Places are x (right of the midline), y (back from the front face), z (above the shafts), in mm.

- Job: upper half of a five-stage dry Roots pump's housing, 200 long, between two side plates.
- Lower half, grey iron: chambers bored 60.08 on 44 centres, y 0–52, 62–94, 104–124, 134–148, 158–168. Passages 35–44 from the axes bring gas to the top of chambers two to five. M6 threads at x ±76, y 21.5 and every 35. 6 mm dowels at (−76, 40) and (76, 179). A seal cord lies in its joint face, outside the passages. The exhaust gallery rises through the joint at (−60, 179).
- Inlet pipe, M28 × 1.5: (50, 34, 66). 200 N sideways, 97 higher: 19 N m.
- Lifting post, 20 across, M10 stud: (16, 43, 72). 750 N slanted 11°, acting 123.5 higher: 18 N m.
- Second stage's relief valve, 22 across: (−60, 109, 50). Exhaust spigot, 16 across: (−60, 179, 50).
- Ballast valve, M10 × 1: (0, 163, 66). Two heat sensors, M4: (±19, 179, 66).
- Silencer lugs, M5: (−19, 62, 66), (−19, 134, 66).
- Side plates, three M6 screws into each end face: x 0, z 44 and x ±44, z 38.1.
- Two shafts, necks 23.6 across: in each partition a split carbon ring, 32 × 5, floats on each neck, with its stop lugs between the shafts.
- Shroud over the fins, M4: (±77, 71, 14), (±77, 144, 14).
- Gear case behind the rear side plate: breathes into the exhaust by a 4 mm hole at (−50, 200, 6).
- Fan air flows along y; block at an estimated 100 °C.
- Quantity: 300 a year.

Both halves form the same chambers, so this one is grey iron too and grows with the lower half. Sand casting over cores makes the curled passages, which no cutter reaches, and the bosses in one piece. Chambers, joint and seats are then milled.

Each fitting gets its own boss, machined at the height asked. Fins 14 mm high run lengthways between them and stop short of them, so that the air gets round.

The lifting boss carries the whole pump. The slanted pull tries to tip the post about its foot's edge, which puts 17,700 / 9.5 + 740 = 2,600 N on the stud. The M10 thread is 17.5 mm deep, and its drilled hole still leaves 5 mm of iron over the gas passage.

The inlet's bore opens into a gallery above the first chamber. A 10 mm hole under the relief valve meets the passage behind stage two, and a 12 mm hole under the spigot meets the exhaust gallery. Ten 6.6 mm holes with spot faces take the joint's screws.

The model, in CadQuery:

```python
"""Upper housing."""

import cadquery as cq
from math import atan2, cos, degrees, hypot, radians, sin, sqrt, tan

UP, DOWN, FRONT, BACK, RIGHT, LEFT = (0, 0, 1), (0, 0, -1), (0, -1, 0), (0, 1, 0), (1, 0, 0), (-1, 0, 0)
BOTH = (1, -1)
PITCH, CLEARANCE = {3: 0.5, 4: 0.7, 5: 0.8, 6: 1, 8: 1.25, 10: 1.5}, {3: 3.4, 4: 4.5, 5: 5.5, 6: 6.6}
RING_DEPTH = 1.5
RING_ROOM = 5.2
WIDTH = 180
PORT_Y = 224
INLET_X = 50
OUTLET_X = -60
PORT_THREAD = 28
PORT_PITCH = 1.5
PORT_SHANK = 12
PORT_SOCKET = PORT_SHANK + 3
LIFT = (16, 233)
BLOCK_Y = 190
CENTRES = 44
BORE_D = 60.08
NECK_D = 24
AXIS_X = CENTRES / 2
STAGE_WIDTHS, PARTITION, END_WALL = (52, 32, 20, 14, 10), 10, 32
STAGE_STARTS = [sum(STAGE_WIDTHS[:i]) + i * PARTITION for i in range(len(STAGE_WIDTHS))]
STAGES = [(start, start + w) for start, w in zip(STAGE_STARTS, STAGE_WIDTHS)]
BLOCK_L = STAGES[-1][1] + END_WALL
PARTITIONS = [b + PARTITION / 2 for _, b in STAGES[:-1]]
NECK_GROOVE_D, NECK_GROOVE_W, LUG_SLOT, LUG_SLOT_DEPTH = 34, 5.1, (10, 6), 2.5
PASSAGE_RADII, PASSAGE_START, PASSAGE_KNEE, PASSAGE_CORNER_R, GAS_PORT_W, GAS_PORT_DEPTH = (35, 44), 22, 22, 2.5, 24, 39
GAS_PORTS = [(max(a, PASSAGE_START) + 0.5, b - 0.5) for a, b in STAGES]  # they stay off the partitions' running faces
SHELL_R, END_R, END_T, END_RAMP, SPLIT_X, SPLIT_T = 49, 54, 14, 25, 83, 12
FIN_PITCH, FIN_COUNT, FIN_H, FIN_T, BOSS_GAP, PAD_Z = 13, 10, 14, 4, 6, 66
DRAFT, CAST_R, EDGE_R = 1.5, 2, 1.5
SPLIT_BOLT_X = 76
SPLIT_BOLTS = [(s * SPLIT_BOLT_X, 21.5 + 35 * i) for s in BOTH for i in range(5)]
SPLIT_DOWELS = [(-SPLIT_BOLT_X, 40), (SPLIT_BOLT_X, 179)]
DOWEL_PRESS_D = 5.99
DOWEL_SLIP_D = 6.02
BOLT_R = 44
GAS_PORT_R = 4.2
INLET_DEPTH = 33
SPOT_D = 12
SPOT_DEPTH = 2
PLATE_BOLTS = [(0, s * BOLT_R) for s in BOTH] + [(a * (AXIS_X + BOLT_R * cos(radians(60))), b * BOLT_R * sin(radians(60))) for a in BOTH for b in BOTH]
INLET_BOSS, LIFT_BOSS = (INLET_X, PORT_Y - BLOCK_Y), (LIFT[0], LIFT[1] - BLOCK_Y)
EXHAUST_BOSS, EXHAUST_Z, SPIGOT_D, SPIGOT_L = (OUTLET_X, 179), 50, 16, 11
RELIEF_BOSS, RELIEF_BORE, RELIEF_PORT = (OUTLET_X, 109), 22, (10, 33)  # over the passage from stage two to three; its port as size, depth
EXHAUST_BORE, EXHAUST_BOSS_D, RELIEF_BOSS_D, SOCKET_LEAD_IN = 12, 28, 32, 1.5
BALLAST_BOSS, SENSOR_BOSSES, LUG_BOSSES = (0, sum(STAGES[-1]) / 2), [(s * 19, 179) for s in BOTH], [(-19, 62), (-19, 134)]
POST_D, LIFT_Z, GALLERY_PLUG_Z, INLET_BOSS_D, BALLAST_BOSS_D, SMALL_BOSS_D = 20, 72, 58, 40, 22, 12
UPPER_BOSSES = [(INLET_BOSS, INLET_BOSS_D, PAD_Z), (LIFT_BOSS, POST_D, LIFT_Z), (BALLAST_BOSS, BALLAST_BOSS_D, PAD_Z), *[(p, SMALL_BOSS_D, PAD_Z) for p in SENSOR_BOSSES + LUG_BOSSES],
                (EXHAUST_BOSS, EXHAUST_BOSS_D, EXHAUST_Z), (RELIEF_BOSS, RELIEF_BOSS_D, EXHAUST_Z)]  # place, size, height
LOWER_BOSSES = [(BALLAST_BOSS, BALLAST_BOSS_D, GALLERY_PLUG_Z + SPOT_DEPTH)]  # drains the exhaust gallery, under the last stage
LEAD_IN = 0.5
BREATHER_D = 4
CASE_VENT = (-50, 6)  # x, and height over the shafts: the gear case breathes into the exhaust riser, behind the last stage
VENT_WAY, VENT_DEPTH = [EXHAUST_BOSS, (CASE_VENT[0], BLOCK_L - 11), (CASE_VENT[0], BLOCK_L + 6)], CASE_VENT[1] + BREATHER_D / 2
BALLAST_STUD = (10, 1, 13)
LIFT_TAP = (10, 17.5)
LIFT_DRILLED = 20
LUG_TAP = (5, 11)
SENSOR_TAP = (4, 8)
BALLAST_SOCKET = BALLAST_STUD[2] + 2
SHROUD_TABS_AT = (71, 144)
SHROUD_SCREWS = [(s * 77, y) for s in BOTH for y in SHROUD_TABS_AT]


def facing(way, x=0, y=0, z=0):
    """A place whose own z points that way; on upright faces its y points up."""
    across = {BACK: LEFT, RIGHT: BACK, LEFT: FRONT}.get(way, RIGHT)
    return cq.Location(cq.Plane((x, y, z), across, way))


def on_front(x, z, y=0):
    return facing(FRONT, x, y, z)


def across_at(x):
    """The YZ plane at that x."""
    return cq.Plane.named("YZ", (x, 0, 0))


def outline(plane, *points):
    """A polygon; a third number rounds that corner."""
    sketch = cq.Sketch().polygon([p[:2] for p in (*points, points[0])])
    for u, v, r in (p for p in points if len(p) > 2):
        sketch = sketch.vertices(cq.NearestToPointSelector((u, v, 0))).fillet(r).reset()
    return cq.Workplane(plane).placeSketch(sketch)


def oval(plane, r):
    """The outline at radius r round both shafts."""
    return cq.Workplane(plane).slot2D(CENTRES + 2 * r, 2 * r)


def group(shapes):
    return cq.Workplane().newObject(list(shapes))


def sink(body, places, *section):
    """Cuts a round hole with that half section, from each place against its z."""
    hole = cq.Workplane("XZ").polyline([(0, 0), *section]).close().revolve(360, (0, 0, 0), (0, 1, 0)).val()
    return body.cut(group(hole.moved(place) for place in places))


def bore(body, places, d, depth):
    """Flat-bottomed or through holes, sunk from each place against its z."""
    return sink(body, places, (d / 2, 0), (d / 2, -depth), (0, -depth))


def drill(body, places, d, depth):
    """Blind holes that end in the drill's point."""
    return sink(body, places, (d / 2, 0), (d / 2, -depth), (0, -depth - d / 2 / tan(radians(59))))


def lead_in(body, places, d, depth=LEAD_IN):
    """A 30 degree chamfer at the mouth of each bore."""
    return sink(body, places, (d / 2 + depth * tan(radians(30)), 0), (d / 2, -depth), (0, -depth))


def tap(body, places, d, depth, drilled=None):
    """Blind coarse threads, drilled three pitches deeper unless that depth is given."""
    body = drill(body, places, round(d - PITCH[d], 1), drilled or depth + 3 * PITCH[d])
    return bore(body, places, d, depth)


def sharp_edges(part, hollow=False):
    """The edges at which two faces meet at an angle; hollow: only the inside corners."""
    meetings = {}
    for face in part.Faces():
        for edge in face.Edges():
            _, normals = meetings.setdefault(edge.hashCode(), (edge, []))
            normals.append(face.normalAt(edge.positionAt(0.5)))
    edges = []
    for edge, (first, *others) in meetings.values():
        if others and first.dot(others[0]) < 0.95:
            # Beside an inside corner, a step up one face's normal and down the other's stays in the metal.
            if not hollow or part.isInside(edge.positionAt(0.5) + (first - others[0]) * 0.02):
                edges.append(edge)
    return edges


def gas_passages():
    """The cored rooms round the chambers: each leads from under one stage to the top of the next."""
    inner, outer = PASSAGE_RADII
    spans = [(max(a, PASSAGE_START), b) for a, b in STAGES]
    (a0, b0), (a5, b5), out = spans[0], spans[-1], EXHAUST_BOSS[1]
    rooms = cq.Workplane()
    for (a, b), (c, d) in zip(spans, spans[1:]):
        rooms = rooms.union(
            outline(across_at(-SPLIT_X), (a, -SHELL_R), (b, -SHELL_R), (b, -PASSAGE_KNEE, 8), (d, PASSAGE_KNEE, 8), (d, SHELL_R), (c, SHELL_R),
                    (c, PASSAGE_KNEE, 8), (a, -PASSAGE_KNEE, 8)).extrude(2 * SPLIT_X))
    # The inlet gallery comes from the right; the exhaust gallery rises on the left, and ends below the joint on the right.
    rooms = rooms.union(
        outline(across_at(-GAS_PORT_W / 2), (a0, 26), (b0, 26), (b0, SHELL_R), (a0, SHELL_R)).extrude(SPLIT_X))
    rooms = rooms.union(
        outline(across_at(GAS_PORT_W / 2), (a5, -SHELL_R), (b5, -SHELL_R), (b5, -PASSAGE_KNEE - 4, 8), (out + 5, -6, 8), (out + 5, 7),
                (out - 5, 7), (out - 5, 0, 8), (a5, -PASSAGE_KNEE + 3, 8)).extrude(-SPLIT_X))
    rooms = rooms.union(
        outline("YZ", (a5, -SHELL_R), (b5, -SHELL_R), (b5, 4 - PASSAGE_KNEE), (a5, 4 - PASSAGE_KNEE)).extrude(SPLIT_X))
    rooms = rooms.intersect(oval("XZ", outer).extrude(-BLOCK_L)).cut(oval("XZ", inner).extrude(-BLOCK_L))
    return [room.fillet(PASSAGE_CORNER_R, sharp_edges(room)) for room in rooms.solids().vals()]


def fin_spans(x, bosses):
    """The lengths of the fin at x; it stops short of the bosses, so that the air gets round them."""
    ends = [END_T / 2]
    for (across, y), d, _ in sorted(bosses, key=lambda boss: boss[0][1]):
        reach = (d + FIN_T) / 2 + BOSS_GAP
        if abs(x - across) < reach:
            ends += [max(y - s * sqrt(reach ** 2 - (x - across) ** 2), ends[-1]) for s in BOTH]
    return [(a, b) for a, b in zip(ends[::2], [*ends[1::2], BLOCK_L - END_T / 2]) if b - a > FIN_H]


def housing_fins(bosses):
    fins = []
    for i in range(FIN_COUNT):
        x = (i - (FIN_COUNT - 1) / 2) * FIN_PITCH
        tip = sqrt(SHELL_R ** 2 - max(abs(x) - AXIS_X, 0) ** 2) + FIN_H
        for a, b in fin_spans(x, bosses):
            fin = (
                cq.Workplane("XY", origin=(x, (a + b) / 2, 0))
                .slot2D(b - a, FIN_T + 2 * tip * tan(radians(DRAFT)), 90)
                .extrude(tip, taper=DRAFT)
                .edges(">Z").fillet(EDGE_R)
            )
            fins.append(fin.val())
    return fins


def housing_boss(place, d, top):
    boss = cq.Solid.makeCone(d / 2 + top * tan(radians(DRAFT)), d / 2, top)
    return boss.moved(cq.Location((*place, 0), (0, 0, 1), 180))


def housing_shell(side):
    """The outside of one half, above (1) or below (-1) the shafts: shell with thick ends, split flange, fins and bosses."""
    ramp = END_T + (END_R - SHELL_R) / tan(radians(END_RAMP))
    front = [(0, 0), (0, END_R), (END_T, END_R, 6), (ramp, SHELL_R, 6)]
    profile, bosses = front + [(BLOCK_L - y, *rest) for y, *rest in front[::-1]], UPPER_BOSSES if side > 0 else LOWER_BOSSES
    shell = outline(across_at(-AXIS_X), *profile).extrude(2 * AXIS_X)
    for s in BOTH:
        shell = shell.union(outline(across_at(s * AXIS_X), *profile).revolve(90, (0, 0, 0), (s, 0, 0)))
    flange = (
        cq.Workplane("XY", origin=(0, BLOCK_L / 2, 0))
        .placeSketch(cq.Sketch().rect(2 * SPLIT_X, BLOCK_L - END_T).vertices().fillet(2 * EDGE_R).reset())
        .extrude(SPLIT_T + SPOT_DEPTH, taper=DRAFT)
        .edges(">Z").fillet(EDGE_R)
    )
    shell = shell.union(flange)
    shell = shell.newObject(sharp_edges(shell.val(), hollow=True)).fillet(CAST_R + 1)
    shell = shell.union(group([*housing_fins(bosses), *(housing_boss(*boss) for boss in bosses)]))
    shell = shell.newObject(sharp_edges(shell.val(), hollow=True)).fillet(CAST_R)
    return shell if side > 0 else shell.rotate((0, 0, 0), (0, 1, 0), 180)


def housing_rooms(side):
    """A block with five chambers, the shafts' bores through the partitions with the neck rings' grooves, a port for each chamber, and the holes that both halves have."""
    body = cq.Workplane("XY", origin=(0, BLOCK_L / 2, 0)).box(WIDTH, BLOCK_L + 2 * END_T, WIDTH)
    for a, b in STAGES:
        body = bore(body, [on_front(s * AXIS_X, 0, a) for s in BOTH], BORE_D, b - a)
    for a, b in GAS_PORTS:
        port = [(s * GAS_PORT_W / 2, y, GAS_PORT_R) for s, y in ((-1, a), (1, a), (1, b), (-1, b))]
        body = body.cut(outline("XY", *port).extrude(side * GAS_PORT_DEPTH))
    body = bore(body, [on_front(s * AXIS_X, 0) for s in BOTH], NECK_D, BLOCK_L)
    body = bore(body, [on_front(s * AXIS_X, 0, y - NECK_GROOVE_W / 2) for s in BOTH for y in PARTITIONS], NECK_GROOVE_D, NECK_GROOVE_W)
    slots = cq.Workplane("XY").pushPoints([(0, y) for y in PARTITIONS]).slot2D(sum(LUG_SLOT), LUG_SLOT[1])
    body = body.cut(slots.extrude(side * LUG_SLOT_DEPTH))
    inward = DOWN if side > 0 else UP
    body = bore(body, [facing(inward, *p) for p in SHROUD_SCREWS], 4, SPLIT_T + SPOT_DEPTH + 1)
    body = bore(body, [facing(inward, *p) for p in SPLIT_DOWELS], DOWEL_SLIP_D if side > 0 else DOWEL_PRESS_D, SPLIT_T + SPOT_DEPTH + 1)
    return tap(body, [facing(way, x, y, z) for way, y in ((FRONT, 0), (BACK, BLOCK_L)) for x, z in PLATE_BOLTS if z * side > 0], 6, 12)


def cast_faces(body, side):
    """Trims the block to the cored passages and the outside."""
    return body.cut(group(gas_passages())).intersect(housing_shell(side))


housing = housing_rooms(1)
housing = bore(housing, [facing(UP, *p, SPLIT_T) for p in SPLIT_BOLTS], CLEARANCE[6], SPLIT_T)
housing = bore(housing, [facing(DOWN, *p, SPLIT_T) for p in SPLIT_BOLTS], SPOT_D, SPLIT_T)
for d, depth in ((PORT_THREAD + RING_ROOM, RING_DEPTH), (PORT_THREAD, PORT_SOCKET), (PORT_THREAD - PORT_PITCH, INLET_DEPTH)):
    housing = bore(housing, [facing(UP, *INLET_BOSS, PAD_Z)], d, depth)
size, pitch, _ = BALLAST_STUD
for d, depth in ((size + RING_ROOM, RING_DEPTH), (size, BALLAST_SOCKET), (size - pitch, PAD_Z - PASSAGE_RADII[1])):
    housing = bore(housing, [facing(UP, *BALLAST_BOSS, PAD_Z)], d, depth)
for boss, d, depth in ((EXHAUST_BOSS, SPIGOT_D, SPIGOT_L + 2), (RELIEF_BOSS, RELIEF_BORE, SPIGOT_L)):
    housing = bore(housing, [facing(UP, *boss, EXHAUST_Z)], d, depth)
    housing = lead_in(housing, [facing(UP, *boss, EXHAUST_Z)], d, SOCKET_LEAD_IN)
housing = bore(housing, [facing(UP, *EXHAUST_BOSS, EXHAUST_Z)], EXHAUST_BORE, EXHAUST_Z)
for (x0, y0), (x1, y1) in zip(VENT_WAY, VENT_WAY[1:]):  # the gear case's vent, inside the split seal
    housing = housing.cut(
        cq.Workplane("XY", origin=((x0 + x1) / 2, (y0 + y1) / 2, 0))
        .slot2D(hypot(x1 - x0, y1 - y0) + BREATHER_D, BREATHER_D, degrees(atan2(y1 - y0, x1 - x0)))
        .extrude(VENT_DEPTH)
    )
housing = drill(housing, [facing(UP, *RELIEF_BOSS, EXHAUST_Z)], *RELIEF_PORT)
housing = tap(housing, [facing(UP, *LIFT_BOSS, LIFT_Z)], *LIFT_TAP, LIFT_DRILLED)
housing = tap(housing, [facing(UP, *p, PAD_Z) for p in LUG_BOSSES], *LUG_TAP)
housing = tap(housing, [facing(UP, *p, PAD_Z) for p in SENSOR_BOSSES], *SENSOR_TAP)
housing = cast_faces(housing, 1)

result = housing
```
